- Fan wheel that holds a robot on glass: it must draw about 2.4 kPa at 19,000 rpm with 18 mN m. It turns one way, counter-clockwise seen from the motor.
- All distances are from the motor's face, along its shaft.
- Shaft: 3.175 diameter, 12.5 long, knurled to 3.26 between 5.5 and 11.5.
- Motor's boss: 13 diameter, 4 high. The plate that carries the motor ends at 3.0.
- Housing wall: radius 36.2.
- A separate flat shroud closes the blades on the inlet side: radius 32, eye of radius 13, inner face at 10.4, with grooves 0.4 deep for the blades' ends.
- Damp, dusty air. A burst or a loose wheel means that the robot falls.
- 50,000 a year.

At 19,000 rpm a radius of 32 mm gives a tip speed of 64 m/s, and half of density times speed squared is 2.4 kPa. It leaves 4.2 mm to the housing wall for the air to get out.

Nine blades curve backward from radius 15.5 to 30.8, which keeps the torque in hand when the flow rises. They are 1.3 mm thick and 6.0 mm tall, of which 0.8 sinks into the shroud's grooves for welding. Flat ends on the grooves' floors would give the ultrasonic weld no edge to melt, so it couldn't be trusted, and a shroud that comes off costs the suction. So each blade's end has a pointed ridge along its middle, 0.5 mm high and 0.6 mm wide, on top of the 6.0. In grooves 0.4 deep that ridge would keep the blades 0.1 mm outside, with nothing to line up the shroud. I therefore ask the shroud's designer for grooves 0.8 mm deep, which leaves 0.7 of the shroud's 1.5 mm, and the blades are drawn to suit. They stand 0.3 mm in the grooves before the weld starts, and once the ridges have melted the passage for the air is 5.2 mm high. The two pieces must change together: in grooves 0.4 deep these blades would hold the shroud 0.4 mm off its place.

Glass-filled nylon is stiff and welds well. Spinning alone loads the plate round its bore with about 5 MPa. Blade roots have 0.5 mm radii.

The back plate is dished in the middle and passes the motor's boss with 0.8 mm to spare. The hub is 7.3 mm long and covers the whole knurl. I keep its bore at the plain shaft's 3.175 mm: the knurl then bites by 0.085, enough to grip without overstretching a material that gives little.

CAD program (CadQuery, mm):

```python
"""Impeller. The motor's face lies at z = 60.2 and its shaft points down, so a distance d from that face is at z = 60.2 - d."""

import math
import cadquery as cq

DRAFT = 0.6
RIB_ROOT_R = 0.5


def polar(radius, degrees):
    return (radius * math.cos(math.radians(degrees)), radius * math.sin(math.radians(degrees)))


FAN_SHAFT_D = 3.175
FAN_SHAFT = 12.5
FAN_BOSS = 4.0
Z_FAN_MOTOR = 60.2
IMPELLER_R, EYE_R, BLADES, BLADE_T = 32.0, 13.0, 9, 1.3
Z_SHROUD, SHROUD_T, Z_BACKPLATE, BLADE_SUNK = 48.3, 1.5, 55.0, 0.8
RIDGE_W, RIDGE_H, RIDGE_LEAN = 0.6, 0.5, 26  # the ridge on each blade's end melts in the weld; its sides lean in by these degrees, to a tip 0.1 wide


def section(*corners):
    """A closed sketch from corners (r, z); a third number is the radius that rounds a corner."""
    points = [corner[:2] for corner in corners]
    sketch = cq.Sketch().polygon(points + points[:1])
    for r, z, radius in (corner for corner in corners if len(corner) == 3):
        sketch = sketch.reset().vertices(cq.selectors.NearestToPointSelector((r, z, 0))).fillet(radius)
    return sketch.reset()


def blade_outline(thickness, z):
    """A slot of the given thickness along the blade's arc."""
    arc = cq.Edge.makeThreePointArc(
        cq.Vector(*polar(EYE_R + 2.5, 0), 0),
        cq.Vector(*polar(23.5, -30), 0),
        cq.Vector(*polar(IMPELLER_R - 1.2, -52), 0),
    )
    centre, half = arc.arcCenter(), thickness / 2

    def point(share, side, ahead=0.0):
        p = arc.positionAt(share)
        p = p + (p - centre).normalized() * side + arc.tangentAt(share) * ahead
        return (p.x, p.y)

    return (
        cq.Workplane("XY", origin=(0, 0, z))
        .moveTo(*point(0, half))
        .threePointArc(point(0.5, half), point(1, half))
        .threePointArc(point(1, 0, half), point(1, -half))
        .threePointArc(point(0.5, -half), point(0, -half))
        .threePointArc(point(0, 0, -half), point(0, half))
        .close()
        .val()
    )


def blades(thickness, z, height, taper):
    """Backward-curved blades for a fan that turns counter-clockwise; they narrow from z down."""
    tip = thickness - 2 * height * math.tan(math.radians(taper))
    blade = cq.Solid.makeLoft([blade_outline(thickness, z), blade_outline(tip, z - height)], True)
    return cq.Workplane("XY").newObject(
        [blade.moved(cq.Location(cq.Vector(0, 0, 0), cq.Vector(0, 0, 1), i * 360 / BLADES)) for i in range(BLADES)]
    )


z_hub, z_dish, top = Z_FAN_MOTOR - FAN_SHAFT + 0.4, Z_FAN_MOTOR - FAN_BOSS - 0.8, Z_BACKPLATE + BLADE_T
z_blade_end = Z_SHROUD + SHROUD_T - BLADE_SUNK

profile = section((0, z_hub), (3.2, z_hub, 1), (3.9, z_dish - BLADE_T, 1.5), (7.8, z_dish - BLADE_T), (11.3, Z_BACKPLATE), (IMPELLER_R, Z_BACKPLATE),
                  (IMPELLER_R, top), (10.8, top), (7.3, z_dish), (0, z_dish))
impeller = cq.Workplane("XZ").placeSketch(profile).revolve(360, (0, 0, 0), (0, 1, 0))
impeller = impeller.union(blades(BLADE_T, Z_BACKPLATE, Z_BACKPLATE - z_blade_end, DRAFT))

# the blades' roots and the dish's corner, without the backplate's rim
inside = IMPELLER_R - 0.2
impeller = impeller.edges(
    cq.selectors.BoxSelector((-inside, -inside, Z_BACKPLATE - 0.1), (inside, inside, Z_BACKPLATE + 0.1), boundingbox=True)
).fillet(RIB_ROOT_R)

impeller = impeller.union(blades(RIDGE_W, z_blade_end, RIDGE_H, RIDGE_LEAN))  # weld ridges

# pressed on the shaft's knurl
impeller = impeller.cut(cq.Workplane("XY", origin=(0, 0, z_hub)).circle(FAN_SHAFT_D / 2).extrude(z_dish - z_hub))

# a chamfer at the mouth of the bore
size = 0.4
lead_in = cq.Solid.makeCone(FAN_SHAFT_D / 2 - 0.05, FAN_SHAFT_D / 2 + size, size, cq.Vector(0, 0, z_dish - size), cq.Vector(0, 0, 1))
impeller = impeller.cut(cq.Workplane(obj=lead_in))

result = impeller
```
